The front bearing of a servo motor fixes the shaft lengthwise. This part clamps its outer ring into the flange from inside the motor.

Measured rearward from the mounting face, the ring's rear face is at 24.5 mm and the flange's boss ends at 24.35. The ring is 42 mm outside; within 36.4 mm of diameter the bearing's shield must not be touched. A shaft collar of 25 mm turns in the middle.

Four M3 screws come through the flange from the front, on a 53 mm circle at 0, 90, 180 and 270°. Their tips end at 27.5 mm. They are tightened before the rotor enters the stator; once the motor is closed, nobody can reach behind to hold a nut. The winding starts at 30.5 mm. Stay within 66 mm diameter.

Axial load is 100 N towards the rear. 4,000 a year, indoors behind the seals.

Nuts would be out of reach once the motor is closed, and one that came loose could fall into the winding, so the clamp carries the threads itself. A flat plate does that: 3 mm S355, laser-cut, then drilled and tapped M3. The thread is 3 mm long, six turns, and the screw tips end flush. Each screw carries only 25 N of the axial load. The plate leaves 3 mm to the winding.

The hole is 37 mm, so the plate overlaps the outer ring by 2.5 mm and stays off the bearing's shield. The shaft collar turns with 6 mm of space around it. Since the ring stands 0.15 mm proud of the boss, the plate meets the ring first and clamps it.

The body of the plate is 50 mm across. Four ears of 4.5 mm radius surround the threads and reach 62 mm, joined by 3 mm fillets. Zinc plating keeps rust away from the bearing.

The part in build123d (millimetres):

```python
"""Bearing retainer.

z = 0 is the face that presses on the bearing's outer ring, 24.5 mm behind the motor's mounting face; z points to the rear.
"""

import math
from build123d import *

RETAINER_CIRCLE, RETAINER_M = 53, 3
RETAINER_OD, RETAINER_ID, RETAINER_T, RETAINER_EAR_R = 50, 37, 3, 4.5


def polar(radius, angle):
    return radius * math.cos(math.radians(angle)), radius * math.sin(math.radians(angle))


RETAINER_SCREWS = [polar(RETAINER_CIRCLE / 2, 90 * k) for k in range(4)]

with BuildPart() as retainer:
    with BuildSketch() as plate:
        Circle(RETAINER_OD / 2)
        with Locations(*RETAINER_SCREWS):
            Circle(RETAINER_EAR_R)
        fillet(plate.vertices(), 3)
        Circle(RETAINER_ID / 2, mode=Mode.SUBTRACT)
    extrude(amount=RETAINER_T)
    with Locations(*RETAINER_SCREWS):
        Hole(RETAINER_M / 2)

result = retainer.part
```
